Two UV tubes lie side by side in a pair of reflectors under the arch of a crop robot. One of these parts at each end hangs the pair from a hoop.

Datum: midway between the tubes, on their axes; x across, y toward the reflectors' back.
- Tubes at x ±73. Each lamp holder takes two M4 screws, 29 mm either side of its tube, at y 0. Their heads are on the hoop's side.
- The reflectors' mouth is at y −18, about 250 wide; their back is at y 29.5.
- The hoop's side covers y 9 to 74, its edges rounded by 6, with M5 threads at x ±56, y 52.
- Under the roof, other parts are screwed to the same side of the hoop: liners from x ±121 outward, y 11 to 34, and rails from x ±92 outward, y 44 to 74.
- The pair weighs 2.6 kg with its tubes; bumps of 3 g, also along the tubes.
- UV-C, damp, hands at the edges when tubes are changed.
- 240 needed yearly.

Everything it joins lies in one plane, so it stays a flat plate with no bends: 2 mm 5052, laser-cut, then tumbled to take the sharpness off the edges, and powder coated against damp.

The lamp screws sit 9 mm off the hoop's edge. Their heads have a 3.8 mm radius, so they clear it. The hoop's flat begins 6 mm further on, and that is the lever for a bump toward the hoop. If one plate takes it all, 77 N × 15 mm bends a strip 226 wide and 2 thick: about 8 MPa. A bump the other way pulls the plate off the hoop, and the lever then runs to the M5 screws. 77 N × 52 mm bends the 136 mm of metal that their holes leave at y 52: about 44 MPa. 5052-H32 yields at 160 or more, so 2 mm is enough.

The plate is 252 wide and reaches 1 mm past the reflectors' mouth. Toward the hoop it narrows in steps, past liners and rails, to 136 mm, which still leaves 6 mm of metal beyond the M5 holes. Those are 5.5 mm and the lamp holes 4.5, so that plate, holders and hoop can be lined up.

CAD program (build123d, mm):

```python
"""Twin end plate."""

import math
from build123d import *

SHEET_T = 2
TUBE_SET = 9
TWIN_PITCH = 146
MOUTH = -18
TROUGH_FLOOR = 28
TWIN_TROUGH = (38, 125)
HOLDER_SCREW = 29
TWIN_PLATE_SCREWS = [(-56, 52), (56, 52)]
Z = Vector(0, 0, 1)
CLEAR = {3: 3.4, 4: 4.5, 5: 5.5, 6: 6.6, 8: 9, 10: 11}  # ISO 273 medium


def sin(angle):
    return math.sin(math.radians(angle))


def tan(angle):
    return math.tan(math.radians(angle))


def frame(origin, z=Z, x=None):
    return Plane(origin=origin, z_dir=z, x_dir=x).location


def tangents(before, corner, after, radius):
    """Where an arc of that radius leaves and meets the two legs of a corner, and its middle."""
    a, b = (before - corner).normalized(), (after - corner).normalized()
    half = a.get_angle(b) / 2
    return corner + a * (radius / tan(half)), corner + (a + b).normalized() * (radius / sin(half) - radius), corner + b * (radius / tan(half))


def outline(points, plane=Plane.XY):
    """A closed sketch through corners (u, v) or (u, v, radius)."""
    at = [Vector(p[0], p[1]) for p in points]
    arcs = [tangents(at[k - 1], at[k], at[(k + 1) % len(at)], p[2]) if p[2:] and p[2] else (at[k],) for k, p in enumerate(points)]
    with BuildSketch(plane) as sketch:
        with BuildLine():
            for last, arc in zip(arcs[-1:] + arcs, arcs):
                if (arc[0] - last[-1]).length > 1e-6:
                    Line(last[-1], arc[0])
                if len(arc) == 3:
                    ThreePointArc(*arc)
        make_face()
    return sketch.sketch


def pins(starts, along, d, length, mode=Mode.ADD):
    with Locations(*[frame(start, along) for start in starts]):
        Cylinder(d / 2, length, align=(Align.CENTER, Align.CENTER, Align.MIN), mode=mode)


def holes(starts, along, d, depth):
    pins(starts, along, d, depth, Mode.SUBTRACT)


def level(points, z):
    return [(x, y, z) for x, y in points]


def both(half):
    """A line that is symmetric about u = 0, from its right half."""
    return [(-u, *rest) for u, *rest in reversed(half) if u] + list(half)


half, back = TWIN_TROUGH[1] + 1, TWIN_PLATE_SCREWS[0][1] + 9
with BuildPart() as plate:
    extrude(outline(both([(half, MOUTH - 1, 2), (half, TUBE_SET, 2), (half - 13, TUBE_SET + 4, 2), (half - 13, TROUGH_FLOOR + 2, 2), (half - 44, TROUGH_FLOOR + 10, 2), (half - 58, back, 2)])), SHEET_T)
    holes(level(TWIN_PLATE_SCREWS, 0), Z, CLEAR[5], SHEET_T)
    holes([(x * TWIN_PITCH / 2 + u, 0, 0) for x in (-1, 1) for u in (-HOLDER_SCREW, HOLDER_SCREW)], Z, CLEAR[4], SHEET_T)

result = plate.part
```
